Inside a robot's forearm, this shaft carries the wrist-bend drive from a belt pulley at the rear to a bevel gear's hub at the front. Distances are from the front end of the pulley's 38 mm counterbore, where the hub's driving bore begins.

- Pulley hub: driving bore from 0 to 22 mm.
- Gear hub: driving bore from 721 to 743 mm; stay 1 mm off its end.
- Both bores: 25.04 mm round with two flats 22 mm apart.
- A separate 15 mm shaft turns inside this one, and a tube with a 32 mm bore turns round it. From 674 to 719 mm a reducer's 30 mm bore takes the tube's place.
- 10 Nm both ways, 3,600 rpm, no support between the hubs.
- It is pushed in blind from the rear; play in the flats shows up at the wrist.
- The pulley is fixed on it beforehand, with retaining compound and an M6 set screw on one flat, 11 mm from the datum.
- One for each robot, 1,000 a year.

Whirling decides the section, since 10 Nm stresses the tube between its ends by only 4 MPa. C45 tube of 25 x 17 mm, 742 mm long, has its first critical speed near 6,600 rpm even if both hubs act as plain supports. That is well above 3,600. It leaves 1 mm a side round the inner shaft, 3.5 mm to the outer tube and 2.5 mm in the reducer.

The tube is to be ordered ground to 25 h8 and straight within 0.2 mm over the shaft's length. Plain drawn tube can be 25.08 mm across, too big for the bores, and bowed by 1.1 mm, more than the gap round the inner shaft. It is sawn to length and only its ends are milled. Each gets two flats 21.96 mm apart, 22 mm long at the rear and 21 mm at the front, so the play is 0.04 mm. The flats run out in a 5 mm radius, which avoids a sharp notch. A cone 1 mm deep over 3 mm is enough at the rear, where the pulley goes on in plain sight. The front end has to find a hub that the fitter can't see, and there the same cone would fail across the flats: its tip is still 23 mm wide, so it never reaches them and gives no lead. The front cone is therefore 2.5 mm deep over 5 mm. Its 20 mm tip enters between the hub's flats with 1 mm to spare a side, and leaves a 1.5 mm wall and 16 mm of full flat. The fitter must still lift the tip, which lies 2.5 mm low in the reducer, by pressing the pulley down.

The model, in build123d:

```python
"""A5 shaft. z runs forward from the forearm's rear face; the brief's datum lies at z = 2."""

from collections import namedtuple
from build123d import *

Reducer = namedtuple("Reducer", "d pilot carrier bore length flange circle count screw out_circle out_count out_screw sunk")


def both(v):
    return -v, v


FOREARM_LENGTH = 820
REDUCERS = {
    "A1": Reducer(400, 340, 280, 130, 130, (59, 89), 372, 12, 12, 240, 12, 16, 0),
    "A2": Reducer(340, 285, 236, 36, 150, (25, 55), 318, 12, 12, 180, 12, 16, 0),
    "A3": Reducer(246, 200, 165, 92, 92, (22, 42), 224, 16, 10, 138, 12, 12, 0),
    "A4": Reducer(170, 142, 116, 58, 72, (48, 60), 156, 12, 6, 94, 8, 8, 9),
    "A5": Reducer(140, 116, 90, 32, 40, (30, 40), 128, 12, 5, 72, 12, 6, 7),
    "A6": Reducer(122, 96, 76, 28, 60, (14, 24), 109, 12, 5, 46, 6, 8, 0),
}
R1, R2, R3, R4, R5, R6 = REDUCERS.values()
FLATS = {15: 12, 20: 17, 25: 22, 30: 27, 40: 37}  # across the two driving flats of a shaft end
REDUCER_ROOM = 0.1
RUN_OUT = 5  # radius in which the flats of a long shaft end
SHAFT_LEAD = 1, 3  # across and along: the cone at a long shaft's rear end
FRONT_LEAD = 2.5, 5  # the same at its front end, whose tip must pass between the flats of a hidden hub
SLIP = 0.04
FOREARM_REAR = -146
A5_APEX, A6_APEX, A4_OUTPUT = -180, -150, -243  # along A4, from the wrist centre
WRIST_CENTRE = FOREARM_LENGTH - FOREARM_REAR
Shaft = namedtuple("Shaft", "d bore start end rear_flats front_flats room", defaults=(SLIP,))  # z forward from the forearm's rear face
SHAFTS = {"A4": Shaft(40, 32, 26, WRIST_CENTRE + A4_OUTPUT - R4.length + 24, 22.5, 24, REDUCER_ROOM),
          "A5": Shaft(25, 17, 2, WRIST_CENTRE + A5_APEX - 42, 22, 21),
          "A6": Shaft(15, 0, -20, WRIST_CENTRE + A6_APEX + 47, 20, 23)}


def outline(points, plane=Plane.XY):
    """A closed sketch through (u, v) or (u, v, fillet radius)."""
    with BuildSketch(plane) as sketch:
        with BuildLine():
            Polyline(*[p[:2] for p in points], close=True)
        make_face()
        for u, v, radius in (p for p in points if len(p) == 3):
            fillet(sketch.vertices().sort_by_distance((u, v))[0], radius)
    return sketch.sketch


axis = "A5"

s, (across, along), (front_across, front_along) = SHAFTS[axis], SHAFT_LEAD, FRONT_LEAD
r, hole = s.d / 2, s.bore / 2
with BuildPart() as shaft:
    revolve(outline([(hole, s.start), (r - across, s.start), (r, s.start + along), (r, s.end - front_along), (r - front_across, s.end), (hole, s.end)], Plane.XZ), axis=Axis.Z)
    with BuildSketch(Plane.YZ):
        for end, length in ((s.start, s.rear_flats), (s.end, s.front_flats)):
            with Locations(*[(y, end) for y in both((FLATS[s.d] - s.room) / 2 + RUN_OUT)]):
                SlotCenterToCenter(2 * length, 2 * RUN_OUT, rotation=90)
    extrude(amount=s.d, both=True, mode=Mode.SUBTRACT)

result = shaft.part
```
